This is the left half of a toy's hinged head, 200,000 a year. Coordinates are x back from the hinge, y out from the middle and z from the floor, with the hinge at z 40. It swings 5.8° on a fixed 10 mm stem between y 30.5 and 33.3, under a 34.8 mm cap. An eye dome of 22.4 mm radius turns about x -39.5, z 71.5, centred at y 27.5; its trim ring, 50.5 mm across, leans 13° up and 10° forward. Three 2 mm tapping screws arrive from the right half at (x, z) -77/70, -57/98 and 20/101. A translucent crest stands on top at z 110.9, from x -49.5 to 27 and 25 mm wide, its brim over a 26 × 23 mm lamp board centred at x -2. Shut, the head lies over a jaw rim 1.5 mm below a line that starts at x -2, z 60 and dips 16° forward. This half takes 55 N of a hand's 110 N on the crest. Behind, it clears a neck 61 mm wide and 70 high.

A sculpted shell with this many seats calls for moulding, and ABS gives a clean white face and takes screws and glue. The wall is 1.8 mm, parted at the middle plane so that posts and ribs draw sideways.

A hand's load must bypass the turning eye. Two stepped ribs, 1.2 mm thick, stand under the crest's ends at x -40 and 23 and take about 28 N each. From there it goes to the hinge and, through two 1 mm ribs, to the jaw's rim, which they clear by 0.1 mm when shut.

The hinge is a flat ear, 1.9 mm thick, with a 10.3 mm hole for the stem. Round it, a 35.8 mm pocket takes the cap. The eye's opening leaves 0.7 mm round the dome, and a tilted dish seats the ring.

Three 4.2 mm posts carry the screws; each ends in a 1 mm spigot that aligns the halves. Ledges trap the crest's brim and the lamp board, so neither needs a screw here.

The model, in CadQuery:

```python
"""Left head shell."""

import math
import cadquery as cq

WALL = 1.8
DRAFT = 0.6
COVE = 0.9
FOOT = 0.6
PILOT = 1.6
BOSS = 4.2
HUB = (0, 40)
EYE = (-39.5, 71.5)  # with the head at rest
ROOT = (-2, 60)  # where the line over the jaw's rim starts; the toy's tongue runs along it
TONGUE_DIP = 16
HEAD_ROWS = [  # along z, ends in x
    (30, -77, 0, 38, -22, 2.6, 4), (38, -83, 2, 39, -20, 2.6, 4), (46, -86, 5, 39.6, -18, 2.6, 4), (60, -87.5, 11, 40, -14, 2.55, 4.5), (74, -85.5, 19, 39.5, -9, 2.4, 5),
    (87, -80.5, 24.5, 37, -6, 2.25, 5), (99, -72, 27.5, 32, -4, 2.15, 4.6), (107, -63, 28.8, 25.5, -2, 2.1, 4), (111.5, -56.5, 29.2, 20, 0, 2.1, 3.4), (115, -50.5, 29.3, 13.5, 1, 2.1, 2.8)]
HEAD_TOP = 114
CREST_ROW = (110.9, -49.5, 27, 12.4, 1, 2.1, 2.8)  # the crest's lowest row
JAW_RIM = -1.5
LIP = [(-92, 49.8), (-79, 41), (-58, 35.2), (-33, 36.6), (-4, 48.4)]  # its lower edge: two arcs
NECK_ARCH = (31, 45, 77.5)  # the opening in its back: half width, widest line, top
NOSTRIL = (-77, 58)
HEAD_SCREWS = [(-77, 70), (-57, 98), (20, 101)]  # from the far side
HEAD_RESTS = [(62, 27.4), (67, 24)]  # ribs that the shut head stands on the jaw's rim with: along the tongue, and their tips from the middle
REST_T, REST_H, REST_GAP = 1, 6, 0.1
BRIM = (-15, 11)  # the crest's brim: from, to
CREST_RESTS = [(-40, 5, 7), (23, 6, 4.5)]  # ribs under the crest's two ends, which take a hand on it: x, their tips from the middle, and their depth under it
CREST_REST_T, CREST_STEP = 1.2, 3.5  # their thickness, and the step in them that it stands in
EYE_R = 22.4
EYE_Y = 27.5  # the dome's centre
EYE_GAP = 0.55  # between the dome and its ring
RING_LEAN, RING_TOE = 13, 10  # the ring faces up and forward by so much
RING_OUT = 5  # its seat, from the dome's centre
RING_D = 50.5
HUB_D, HUB_STEM = 34.8, 10
EAR_ROOT = ((-3, 49.5), 9.2)  # centre, radius
HUB_IN = 33.3
EAR_Y = 31.2
BOARD_T = 1.6
LIGHT_SIZE = (26, 23)
CREST_FOOT = CREST_ROW[0]
HEAD_LIGHT = CREST_FOOT - 0.1 - BOARD_T  # the underside of the light board
SIDE = cq.Location(cq.Plane.named("XZ"))  # drawn in (x, z), raised toward -y
TONGUE = (cq.Location(cq.Vector(ROOT[0], 0, ROOT[1]))
          * cq.Location(cq.Vector(0, 0, 0), cq.Vector(0, 1, 0), -TONGUE_DIP)
          * cq.Location(cq.Vector(0, 0, 0), cq.Vector(0, 0, 1), 180))


def tan(degrees):
    return math.tan(math.radians(degrees))


def turned(point, degrees, about=(0, 0)):
    """A point of a plane, turned anticlockwise."""
    c, s = math.cos(math.radians(degrees)), math.sin(math.radians(degrees))
    u, v = point[0] - about[0], point[1] - about[1]
    return about[0] + c * u - s * v, about[1] + s * u + c * v


def heading(a, b):
    return math.degrees(math.atan2(b[1] - a[1], b[0] - a[0]))


def running(steps):
    """The sums of the steps so far, from 0."""
    sums = [0]
    for step in steps:
        sums.append(sums[-1] + step)
    return sums


def count_to(values, limit):
    """How many of the values are not over the limit."""
    return sum(v <= limit for v in values)


def peg(d, at, z0, z1, far_d=None):
    """A cylinder, or a cone, along Z."""
    foot, up = cq.Vector(*at, z0), cq.Vector(0, 0, 1)
    if far_d:
        return cq.Solid.makeCone(d / 2, far_d / 2, z1 - z0, foot, up)
    return cq.Solid.makeCylinder(d / 2, z1 - z0, foot, up)


def post(d, at, tip, root):
    """A boss or a hole along Z with draft: d at its tip, wider toward its root."""
    return peg(d, at, tip, root, d + 2 * abs(root - tip) * tan(DRAFT))


def deep_pilot(at, tip, mouth):
    """The drafted hole that a tapping screw cuts its thread in, and that cores out a long boss: it has its size at the mouth, where the screw sits."""
    return peg(PILOT + 0.04, at, mouth, tip, PILOT + 0.04 - 2 * abs(mouth - tip) * tan(DRAFT))


def inset(points, by):
    """A polygon with its sides moved inward."""
    hand = math.copysign(1, sum(a[0] * b[1] - b[0] * a[1] for a, b in zip(points, [*points[1:], points[0]])))
    out = []
    for a, p, b in zip([points[-1], *points], points, [*points[1:], points[0]]):
        m, n = (cq.Vector(*turned((0, hand), heading(*side))) for side in ((a, p), (p, b)))
        out.append(cq.Vector(*p) + (m + n) * (by / (1 + m.dot(n))))
    return [(p.x, p.y) for p in out]


def tapered(points, z0, z1):
    """A polygon at z0, raised to z1 with its sides leaning out."""
    foot = [cq.Vector(*p, z0) for p in points]
    top = [cq.Vector(*p, z1) for p in inset(points, -abs(z1 - z0) * tan(DRAFT))]
    sides = [(foot[k - 1], foot[k], top[k], top[k - 1]) for k in range(len(points))]
    faces = [cq.Face.makeFromWires(cq.Wire.makePolygon(corners, close=True)) for corners in (foot, top, *sides)]
    return cq.Solid.makeSolid(cq.Shell.makeShell(faces))


def rib(x0, x1, y0, y1, z0, z1):
    return tapered([(x0, y0), (x1, y0), (x1, y1), (x0, y1)], z0, z1)


def hollow(room, features, radius=FOOT, where=lambda at: True):
    """A shell's room less bosses, ribs or walls, with a fillet where they stand on the shell; where picks those corners by their middles."""
    rest = room.cut(*features).Solids()[0]
    old = [edge for shape in (room, *features) for edge in shape.Edges()]
    corners = cq.Compound.makeCompound(rest.Edges()).cut(*old).Edges()
    return rest.fillet(radius, [edge for edge in corners if where(edge.positionAt(0.5))])


def ball(r, at):
    return cq.Workplane("XY").sphere(r).rotate((0, 0, 0), (0, 1, 0), 30).rotate((0, 0, 0), (1, 0, 0), 20).translate(at)


def faired(rows, count=400):
    """Many rows, on curves that pass through the given ones and never overshoot them."""
    steps = [math.hypot(b[0] - a[0], max(abs(v - u) for u, v in zip(a[1:4], b[1:4]))) for a, b in zip(rows, rows[1:])]
    rates = [[(v - u) / h for u, v in zip(a, b)] for a, b, h in zip(rows, rows[1:], steps)]
    slopes = [rates[0], *([2 * p * q / (p + q) if p * q > 0 else 0 for p, q in zip(a, b)] for a, b in zip(rates, rates[1:])), rates[-1]]
    starts, out = running(steps), []
    for i in range(count):
        s = i * starts[-1] / (count - 1)
        k = min(count_to(starts, s), len(steps)) - 1
        t, h = (s - starts[k]) / steps[k], steps[k]
        out.append([(1 + 2 * t) * (1 - t) ** 2 * a + t * (1 - t) ** 2 * h * p + t * t * (3 - 2 * t) * b + t * t * (t - 1) * h * q for a, b, p, q in zip(rows[k], rows[k + 1], slopes[k], slopes[k + 1])])
    return out


def stations(rows, wall, count):
    """The rows of the surface that lies one wall inside, at even steps."""
    fine = faired(rows)
    if wall:
        inner = []
        for r in fine:
            near = [(q, math.sqrt(wall**2 - (q[0] - r[0]) ** 2)) for q in fine if abs(q[0] - r[0]) < wall]
            inner.append([r[0], max(q[1] + d for q, d in near), min(q[2] - d for q, d in near), min(q[3] - d for q, d in near), *r[4:]])
        fine = inner
    run = running(math.hypot(b[0] - a[0], max(abs(v - u) for u, v in zip(a[1:4], b[1:4]))) for a, b in zip(fine, fine[1:]))
    return [fine[min(count_to(run, run[-1] * k / (count - 1)), len(fine)) - 1] for k in range(count)]


def quadrant(long, half, n, count, lean_along=0.0):
    """Points (along, across) of a quarter section, from its widest line to its end; the lean is its draft."""
    fine = []
    for k in range(201):
        s, c = math.sin(k * math.pi / 400) ** (2 / n), abs(math.cos(k * math.pi / 400)) ** (2 / n) * (k < 200)
        fine.append(cq.Vector((long - min(lean_along * half, long / 2) * c) * s, half * c))
    run = running((b - a).Length for a, b in zip(fine, fine[1:]))
    points = [fine[0]]
    for k in range(1, count):
        s = run[-1] * k / count
        i = count_to(run, s) - 1
        points.append(fine[i] + (fine[i + 1] - fine[i]) * ((s - run[i]) / (run[i + 1] - run[i])))
    return [*points, fine[-1]]


def head_body(wall=0.0):
    """The head's -y half, lofted along Z. It runs on past y = 0, to be trimmed there."""
    wires = []
    for z, x0, x1, half, mid, n0, n1 in stations(HEAD_ROWS, wall, 16):
        front = [cq.Vector(mid - p.x, -p.y, z) for p in quadrant(mid - x0, half, n0, 12, lean_along=0.04)]
        back = [cq.Vector(mid + p.x, -p.y, z) for p in quadrant(x1 - mid, half, n1, 7, lean_along=0.04)]
        points = [*front[:0:-1], *back]
        points = [points[0] + cq.Vector(-0.1, 5 + wall / 2, 0), *points, points[-1] + cq.Vector(0.1, 5 + wall / 2, 0)]
        curve = cq.Edge.makeSpline(points, parameters=list(range(len(points))))
        wires.append(cq.Wire.assembleEdges([curve, cq.Edge.makeLine(points[-1], points[0])]))
    return cq.Solid.makeLoft(wires)


def ring_plane():
    """The plane of an eye's ring, at the dome's centre."""
    normal = cq.Vector(-tan(RING_TOE), -1, tan(RING_LEAN)).normalized()
    return cq.Plane(origin=cq.Vector(EYE[0], -EYE_Y, EYE[1]), xDir=cq.Vector(0, 0, 1).cross(normal), normal=normal)


def eye_room():
    r = EYE_R + EYE_GAP + 0.15
    return (
        cq.Workplane("XY", origin=(EYE[0], -EYE_Y, EYE[1]))
        .moveTo(0, 12)
        .lineTo(r + 0.3, 12)
        .lineTo(r, 0)
        .threePointArc(turned((r, 0), -45), (0, -r))
        .close()
        .revolve(360, (0, 0), (0, -1))
    )


def under_lip():
    """All below the head's lower edge, which rises outward for draft."""
    return (
        cq.Workplane("XZ", origin=(0, 20, 0))
        .moveTo(*LIP[0])
        .threePointArc(LIP[1], LIP[2])
        .threePointArc(LIP[3], LIP[4])
        .lineTo(60, LIP[-1][1])
        .lineTo(60, 0)
        .lineTo(-120, 0)
        .lineTo(-120, LIP[0][1])
        .close()
        .extrude(90)
        .rotate((0, 0, 40), (1, 0, 40), -3.1)
    )


def above_deck(drop=0.0):
    """All above the flat that the crest stands in; it falls outward for draft."""
    z = HEAD_TOP + 0.2 - drop
    return cq.Workplane("XY", origin=(-120, -70, z)).box(180, 90, 50, centered=False).rotate((0, 0, z), (1, 0, z), 1)


def neck_arch():
    half, mid, top = NECK_ARCH
    points = [(-p.y, mid + p.x) for p in quadrant(top - mid, half, 2.6, 8, lean_along=0.04)]
    points.append((points[-1][0] + 5, points[-1][1] + 0.2))
    return cq.Workplane("YZ").spline(points).lineTo(5, mid).close().extrude(40)


def crest_opening(high=8):
    z, x0, x1, half, mid, n0, n1 = CREST_ROW
    x0, x1, half = x0 + 0.4, x1 + 0.3, half + 0.05
    front = [(mid - p.x, p.y) for p in quadrant(mid - x0, half, n0, 10)]
    back = [(mid + p.x, p.y) for p in quadrant(x1 - mid, half, n1, 6)]
    points = back[::-1] + front[1:]
    points += [(x, -y) for x, y in points[-2:0:-1]]
    return (
        cq.Workplane("XY", origin=(0, 0, z))
        .spline(points, periodic=True, parameters=list(range(len(points) + 1)), makeWire=True)
        .extrude(high)
    )


def eye_dish():
    """The seat of the eye's ring."""
    seat = RING_D / 2 + 0.2
    dish = (
        cq.Workplane("XZ")
        .polyline([(0, RING_OUT), (seat, RING_OUT), (seat + 0.2, RING_OUT + 0.4), (seat + 14, RING_OUT + 5), (0, RING_OUT + 5)])
        .close()
        .revolve(360, (0, 0), (0, 1))
    )
    return cq.Workplane(obj=dish.val().moved(cq.Location(ring_plane())))


def hub_pocket():
    pocket = peg(HUB_D + 1, HUB, HUB_IN - 0.2, 50, HUB_D + 2.6).moved(SIDE)
    return cq.Workplane(obj=pocket).faces(">Y").edges().fillet(FOOT)


def ear():
    """The plate that turns on the hub cap's stem."""
    a, ra = HUB, HUB_STEM / 2 + 3
    b, rb = EAR_ROOT
    along, spread = heading(a, b), math.degrees(math.acos((ra - rb) / math.dist(a, b)))

    def on(c, r, t):
        return turned((c[0] + r, c[1]), along + t, c)

    return (
        cq.Workplane("XZ", origin=(0, -EAR_Y, 0))
        .moveTo(*on(a, ra, spread))
        .threePointArc(on(a, ra, 180), on(a, ra, -spread))
        .lineTo(*on(b, rb, -spread))
        .threePointArc(on(b, rb, 0), on(b, rb, spread))
        .close()
        .extrude(HUB_IN - 0.2 - EAR_Y)
    )


ledges = [tapered([(x, HEAD_LIGHT - 1.3), (x + way_in * 7, HEAD_LIGHT - 1.3), (x + way_in * 7, HEAD_LIGHT - 0.1), (x + way_in * 1.2, HEAD_LIGHT - 0.1),
                   (x + way_in * 1.2, CREST_FOOT - 0.2), (x, CREST_FOOT - 0.2)], 9, 30).moved(SIDE) for x, way_in in ((BRIM[0] - 1.45, 1), (BRIM[1] + 1.45, -1))]  # under light board and crest
ledges += [rib(x - 0.6, x + 0.6, HEAD_LIGHT - 0.6, CREST_FOOT - 0.2, LIGHT_SIZE[1] / 2 + 0.25, 30).moved(SIDE) for x in (BRIM[0] + 4, BRIM[1] - 4)]  # stop the board sideways
rests = [rib(x - REST_T / 2, x + REST_T / 2, JAW_RIM + REST_GAP, JAW_RIM + REST_GAP + REST_H, -tip, -45).moved(TONGUE * SIDE) for x, tip in HEAD_RESTS]
under_crest = [
    rib(x - CREST_REST_T / 2, x + CREST_REST_T / 2, CREST_FOOT - 0.2 - deep, HEAD_TOP + 2, tip, 45)
    .cut(rib(x - 2, x + 2, CREST_FOOT - 0.2, HEAD_TOP + 4, tip + CREST_STEP, 0))
    .moved(SIDE)
    for x, tip, deep in CREST_RESTS
]

room = hollow(head_body(WALL), [peg(RING_D + 1.4, (0, 0), RING_OUT - 1.7, RING_OUT + 6, RING_D + 44).moved(cq.Location(ring_plane()))], 1.5)  # behind the eye's dish
room = hollow(room, [peg(HUB_D + 4.2, HUB, EAR_Y, 45, HUB_D + 5.6).moved(SIDE)], COVE, lambda at: at.z > 50)  # and the hub's pocket
room = hollow(room, rests)  # a hand on the head bears on the jaw, not on the eyes
room = hollow(room.cut(above_deck(WALL - 0.2).val()).Solids()[0], under_crest)
room = hollow(room, [post(BOSS, at, -3, 45).moved(SIDE) for at in HEAD_SCREWS])

body = head_body()
sight = cq.Edge.makeLine(cq.Vector(NOSTRIL[0], -60, NOSTRIL[1]), cq.Vector(NOSTRIL[0], 0, NOSTRIL[1]))
point = cq.Workplane(obj=sight.intersect(body)).vertices("<Y").val().Center()
normal = body.facesIntersectedByLine((NOSTRIL[0], -60, NOSTRIL[1]), (0, 1, 0))[0].normalAt(point)

half = (
    cq.Workplane(obj=body)
    .union(ball(9, point - normal * 8.1))  # the nostril
    .cut(eye_dish())
    .cut(ball(4.5, point + normal * 4.2))
    .cut(room.cut(*ledges))
)

far_side = cq.Workplane("XY", origin=(-120, 0, 0)).box(180, 20, 150, centered=False)
openings = [far_side, above_deck(), under_lip(), neck_arch(), crest_opening(), eye_room(), hub_pocket()]
half = cq.Workplane(obj=half.val().cut(*(opening.val() for opening in openings)).clean())

half = half.union(ear()).cut(peg(HUB_STEM + 0.3, HUB, EAR_Y - 1, HUB_IN + 1).moved(SIDE))
half = half.union(cq.Workplane("XZ", origin=(0, 1, 0)).pushPoints(HEAD_SCREWS).circle(BOSS / 2).extrude(1))  # spigots
for at in HEAD_SCREWS:
    half = half.cut(deep_pilot(at, 11, -1.5).moved(SIDE))

result = half
```
